Opens a pair of pliers when the hand lets go.

- Place: round the handle bolt, on a loose sleeve 12 mm in diameter and 9.1 mm long, between handle walls 9.6 mm apart.
- It pushes the two handles apart from inside. Each is a channel with a rounded back, and the push should come on the tool's middle plane. With the tool latched, the contact lies about 23 mm behind the bolt and 27 mm to either side of the centre line.
- From latched, the handles close by a further 8.7° and open by 6.7°. The spring must still press at the open end, so that nothing rattles.
- The hand, 120 mm behind the bolt, should feel no more than 10 N at any point.
- Rain and grit, with some oil.
- 20,000 a year.

The space is a short cylinder between two walls, and the motion is a turn, so a torsion spring fits directly. It is coiled from 1.8 mm spring wire, stress relieved and blackened.

The coil has a mean radius of 7.4 mm, which leaves 0.5 mm round the sleeve. About 3.3 turns at 2.2 mm pitch make it 9.1 mm long, inside the 9.6 mm.

Its legs leave from opposite ends of the coil, so each has a foot toed in by 25° that ends on the middle plane, in the crown of its channel.

Fitted and latched, it is wound by 53°. That leaves 46° at full opening, so it still presses there, and 62° when shut. At about 0.7 Nm per radian the hand feels at most 0.75 Nm / 0.12 m = 6 N.

CAD program (FreeCAD, mm):

```python
"""Spring, drawn as fitted and latched, already wound by 53 degrees.

To be coiled with its legs 127 degrees apart, not the 74 drawn, and a mean radius of about 7.7 mm, which winds down to COIL_R.
"""

import FreeCAD as App
import Part
from FreeCAD import Vector
from math import cos, radians, sin, tan

WIRE, COIL_R, COIL_PITCH, COILS = 1.8, 7.4, 2.2, 3
LEG_ANGLE = 37
LEG_LONG = 26.5
FOOT_ANGLE = 25
FOOT_R = 4
COIL_WRAP = 360 * COILS + 180 - 2 * LEG_ANGLE
COIL_LONG = COIL_WRAP / 360 * COIL_PITCH
FOOT_LONG = COIL_LONG / 2 / sin(radians(FOOT_ANGLE))


def polar(r, angle):
    return r * cos(radians(angle)), r * sin(radians(angle))


def leg_points(side):
    """The leg's start on the coil, its knee and the end of its foot."""
    (x, y), (ahead, inward) = polar(COIL_R, 90 + LEG_ANGLE), polar(FOOT_LONG, FOOT_ANGLE)
    start = Vector(x, side * y, -side * COIL_LONG / 2)
    knee = start + Vector(*polar(LEG_LONG, side * LEG_ANGLE), 0)
    return start, knee, knee + Vector(*polar(ahead, side * LEG_ANGLE), side * inward)


def rounded_line(first, knee, last):
    """Two straight edges with an arc of FOOT_R between them."""
    setback = FOOT_R * tan(radians(FOOT_ANGLE / 2))
    before, after = (knee - first).normalize(), (last - knee).normalize()
    arc_start, arc_end = knee - before * setback, knee + after * setback
    arc_middle = knee + (after - before).normalize() * (FOOT_R / cos(radians(FOOT_ANGLE / 2)) - FOOT_R)
    return [
        Part.LineSegment(first, arc_start).toShape(),
        Part.Arc(arc_start, arc_middle, arc_end).toShape(),
        Part.LineSegment(arc_end, last).toShape(),
    ]


def spring_path():
    """The wire's centre line: a coil about z, and two legs whose feet end on its middle plane."""
    coil = Part.makeHelix(COIL_PITCH, COIL_LONG, COIL_R)
    coil.Placement = App.Placement(
        Vector(0, 0, -COIL_LONG / 2), App.Rotation(Vector(0, 0, 1), 90 + LEG_ANGLE)
    )
    return Part.Wire(
        rounded_line(*reversed(leg_points(1))) + coil.Edges + rounded_line(*leg_points(-1))
    )


path = spring_path()
start, knee, foot_end = leg_points(1)

profile = Part.Wire([Part.Circle(foot_end, knee - foot_end, WIRE / 2).toShape()])
result = path.makePipeShell([profile], True, False)
Part.show(result)
```
